Two joints of a robot arm use the same worm drive, and one design of carrier has to serve both, 80 a year. From the worm's middle, its two 12 x 24 x 6 bearings have their outer faces 27 mm either way; a motor with a 32 mm square flange and a 24 mm spigot bears on one of them and screws on with M3 at 13.3 mm each way from the axis, over a 0.5 mm shim at 37 mm. The worm is 20.8 mm across and meshes with a wheel of either 70 mm at 42 mm centres or 46 mm at 30. Beside it, 16 mm from the axis and on opposite hands in the two joints, lies a floor with four M4 screws (±25.5 along, ±12 across) and a pad 39.9 x 9.9 x 2.5 mm with corners of 3.5 mm radius, centred 6 mm from the axis, away from the wheel. Round the wheel's axis a bearing boss stands on the same floor, 52 mm across and 8 mm high at the larger wheel, 49 mm and 6.5 mm at the smaller. Thrust reaches 2.9 kN, in grease.

Serving both hands is the main point, so the block is symmetrical: both side faces have the same four M4 threads and the same pocket for the floor's pad. The pocket is 10 mm wide and 40 mm long, with 0.04 mm of play a side, and 2.7 mm deep, so the carrier rests on the floor and not on the pad. The pad then sets the centre distance and takes the 2.9 kN.

I mill it from 7075, 32 mm square and 66 mm long. A single 24 mm bore from the motor's end holds both bearings in line. A 2.5 mm shoulder at the far end stops one, and the motor's spigot stops the other.

A 62 mm round cut, right through, opens the block for either wheel and the boss beside it. The smaller wheel's boss comes to 5.5 mm from the worm's axis, the cut to 4.5 mm. At the bearings' inner edges it passes 12.7 mm from the worm's axis, just outside the 12 mm radius of the bore, so both seats stay whole.

The model, in CadQuery:

```python
"""Worm carrier."""

import cadquery as cq

SIDES = (-1, 1)
PITCH = {3: 0.5, 4: 0.7}
TAP_DRILL = {3: 2.5, 4: 3.3}
DRILL_POINT = 0.18  # height of a 140 degree point, in diameters


def tapped(plane, points, d, grip):
    """Blind threads for screws that enter by grip."""
    depth, core = round(grip + 1.55 * PITCH[d], 1), TAP_DRILL[d]
    bottom = round(depth + 1.6 * PITCH[d], 1)
    section = [(0, 0), (d / 2, 0), (d / 2, -depth), (core / 2, -depth), (core / 2, -bottom), (0, -bottom - DRILL_POINT * core)]
    thread = cq.Workplane("XZ").polyline(section).close().revolve(360, (0, 0, 0), (0, 1, 0)).val()
    return cq.Workplane(plane).pushPoints(points).eachpoint(lambda place: thread.moved(place), True)


WORM_BEARING = 21  # two 7901 face to face, from here outward; the rated lift's 2.1 kN of thrust counts as 1.0 kN, of the 1.8 that one bears at rest
WORM_SHIM = 0.5  # under the motor's flange; it is chosen, from 0.05 to 0.75, so that the spigot leaves the worm 0 to 0.02 of float when the screws are tight
WORM_SEAT = WORM_BEARING + 6  # the bearings' outer faces: one lies on the carrier's shoulder, the other on the motor's spigot
WORM_MOTOR_FACE = -WORM_SEAT - 10
CARRIER_HALF, CARRIER_FACE, CARRIER_END = 16, WORM_MOTOR_FACE + WORM_SHIM, 29.5
CARRIER_SCREWS = [(a * 12, b * 25.5) for a in SIDES for b in SIDES]
REGISTER_X, REGISTER_HALF, REGISTER_R = (-11, -1), 20, 3.5  # a pad on each housing's floor stands in a pocket of the carrier: it locates the worm and takes its thrust
REGISTER_POCKET = 2.7
WORM_MOTOR_SCREWS = [(a * 13.3, b * 13.3) for a in SIDES for b in SIDES]

carrier = (
    cq.Workplane("XY", origin=(0, 0, CARRIER_FACE))
    .rect(2 * CARRIER_HALF, 2 * CARRIER_HALF)
    .extrude(CARRIER_END - CARRIER_FACE)
    .faces("<Z")
    .workplane(origin=(0, 0, CARRIER_FACE))
    .cboreHole(19, 24, WORM_SEAT - CARRIER_FACE)
    .faces("<Z")
    .edges("%CIRCLE")
    .chamfer(0.5)
)

# room for the wheel
carrier = carrier.cut(cq.Workplane("XZ").center(35.5, 0).circle(62 / 2).extrude(CARRIER_HALF, both=True))

motor_face = cq.Plane(origin=(0, 0, CARRIER_FACE), xDir=(1, 0, 0), normal=(0, 0, -1))
carrier = carrier.cut(tapped(motor_face, WORM_MOTOR_SCREWS, 3, 6 - WORM_SHIM))

for side in SIDES:  # either side lies on a housing's floor
    floor = cq.Plane(origin=(0, side * CARRIER_HALF, 0), xDir=(1, 0, 0), normal=(0, side, 0))
    register = (
        cq.Workplane(floor)
        .center(sum(REGISTER_X) / 2, 0)
        .rect(REGISTER_X[1] - REGISTER_X[0], 2 * REGISTER_HALF)
        .extrude(-REGISTER_POCKET)
        .edges("|Y")
        .fillet(REGISTER_R)
    )
    carrier = carrier.cut(tapped(floor, CARRIER_SCREWS, 4, 6.5)).cut(register)

result = carrier
```
